Design the frame inside a small robot's wheel, 40 a year. Along the axle, from the wheel's inner face, there is a fixed disc at 0 to 2 mm with 5.5 mm holes, a circuit board at 2.6 to 3.6 mm with 5.8 mm holes, and another disc at 20 to 22 mm with 8 mm holes; the holes are 12 mm to either side of the centre, on the y axis. Both discs also take M2 screws at x 8.5, y -9.7 and x -8.5, y 9.7 mm, where the board has 4.6 mm holes. Two M3 screws, 20 mm long, fix the wheel to brass inserts that begin 1 mm beyond the inner face. A gearmotor 12 mm wide and 10 mm high lies along x at 13.9 mm, its front 10 mm from the centre, with a 4 mm boss and two M1.6 threads 9 mm apart. A toothed flange turns below 9.9 mm, outside a radius of 16.6 mm; its rim runs between the discs with 0.16 mm of end float. The motor's plug stands on the board at x -8.5, y -9.5 mm and reaches 9.9 mm, with its leads above it. The tyre brings up to 28 N, at 12 mm.

Plastic under the wheel screws would creep and let the wheel tilt, so the frame is aluminium and reaches right through to the inserts. Each M3 head sits in a counterbore at 15 mm. Tightened to 0.3 N m, the screw clamps with about 500 N. The tyre's 28 N, 13 mm from the inserts, adds only 28 × 13 / 24 = 15 N.

The body is a fork with 15.2 mm between its legs, round the 12 mm gearbox. A 1.2 mm face wall takes the motor's boss in a 4.05 mm hole, so the boss sets the gear mesh and the M1.6 screws just hold.

Pilots of 5.47 and 7.97 mm line up the two discs. The pillars' shoulders stop 0.1 mm above the board and keep it in place. Two 4 mm feet, tapped from both ends, hold both discs.

It is milled from bar: fork and upper pilots first, then pillars and feet from the other side, and last the motor's three holes through the face wall, from the front.

CAD program (build123d, mm):

```python
"""Motor mount. The wheel's frame
The gearbox is piloted in its face wall and screwed to it. Its height sets the rim's end float, its pillars line up the two discs,
and the wheel screws clamp the pillars to the chassis's inserts with no plastic between."""

from build123d import *

POST_PITCH = 24
CORE_W = 22
PLATE = 2
PILLAR_D, PILLAR_NOSE, INNER_PILOT, OUTER_PILOT, PILOT_PLAY = 6.6, 1, 5.5, 8, 0.03  # the motor mount's pillars
TIE_AT, TIE_D = [(8.5, -9.7), (-8.5, 9.7)], 4  # its feet, and the screws that hold the discs to it
MOUNT_Z, MOUNT_WALL, MOUNT_GAP, MOUNT_CORNER = 9, 1.2, 15.2, 1.6  # its underside, its face wall and the room between its legs
DRIVER_T = 1
DRIVER_Z = 2.6
DRIVER_FLOAT = 0.1
MOTOR_X = 10
MOTOR_Z = 13.9
MOTOR_SCREWS = 9
NOSE_HOLE = 4.05
FACE_HOLES = [(x * MOTOR_SCREWS / 2, 0) for x in (-1, 1)]
LEAD_IN, FIT = 0.3, 0.2  # chamfer of the pilots' ends; half of what the leg runs past the rear foot
M3_CLEAR = 3.4
M3_HEAD = 6
INSERT_L = 4
M2 = 2
M2_CORE = 1.6
M2_THREAD = 5
M1_6_CLEAR = 1.8
WHEEL_SCREW_L = 20
WHEEL_SEAT = WHEEL_SCREW_L - PILLAR_NOSE - INSERT_L
ON = (Align.CENTER, Align.CENTER, Align.MIN)
UNDER = (Align.CENTER, Align.CENTER, Align.MAX)
PILLARS = [(0, POST_PITCH / 2), (0, -POST_PITCH / 2)]


def mount_outline():
    """A fork round the gearbox, with an eye for each pillar; one leg runs on to the rear foot."""
    inside, outside, face = MOUNT_GAP / 2, POST_PITCH / 2, MOTOR_X + MOUNT_WALL
    eye, rear = outside - inside, TIE_AT[1][0] - TIE_D / 2 - 2 * FIT
    with BuildSketch(mode=Mode.PRIVATE) as outline:
        with BuildLine():
            Polyline((-eye, outside), (rear, outside), (rear, inside), (MOTOR_X, inside), (MOTOR_X, -inside), (0, -inside))
            CenterArc(PILLARS[1], eye, 90, 270)
            Polyline((eye, -outside), (face, -outside), (face, outside), (eye, outside))
            CenterArc(PILLARS[0], eye, 0, 180)
        make_face()
        fillet([v for v in outline.vertices() if abs(v.X) > 1], MOUNT_CORNER)
    return outline.sketch


top = CORE_W - PLATE
with BuildPart() as mount:
    extrude(Pos(0, 0, MOUNT_Z) * mount_outline(), amount=top - MOUNT_Z, dir=(0, 0, 1))
    with Locations((0, 0, top)), Locations(PILLARS):
        Cylinder((OUTER_PILOT - PILOT_PLAY) / 2, PLATE, align=ON)
    with Locations((0, 0, MOUNT_Z)):
        with Locations(PILLARS):
            Cylinder(PILLAR_D / 2, MOUNT_Z - DRIVER_Z - DRIVER_T - DRIVER_FLOAT, align=UNDER)
            Cylinder((INNER_PILOT - PILOT_PLAY) / 2, MOUNT_Z + PILLAR_NOSE, align=UNDER)
        with Locations(TIE_AT):
            Cylinder(TIE_D / 2, MOUNT_Z - PLATE, align=UNDER)
    ends = mount.edges().group_by(Axis.Z)
    chamfer(ends[0] + ends[-1], LEAD_IN)
    with Locations((0, 0, CORE_W)), Locations(PILLARS):
        CounterBoreHole(M3_CLEAR / 2, M3_HEAD / 2, CORE_W - WHEEL_SEAT)
    # Each foot is drilled through, and tapped from both ends
    with Locations((0, 0, top)), Locations(TIE_AT):
        Hole(M2_CORE / 2)
        Hole(M2 / 2, M2_THREAD)
    with Locations((0, 0, PLATE)), Locations(TIE_AT):
        Cylinder(M2 / 2, M2_THREAD, align=ON, mode=Mode.SUBTRACT)
    with BuildSketch(Plane.YZ.offset(MOTOR_X)), Locations((0, MOTOR_Z)):
        Circle(NOSE_HOLE / 2)
        with Locations(FACE_HOLES):
            Circle(M1_6_CLEAR / 2)
    extrude(amount=MOUNT_WALL, mode=Mode.SUBTRACT)

result = mount.part
```
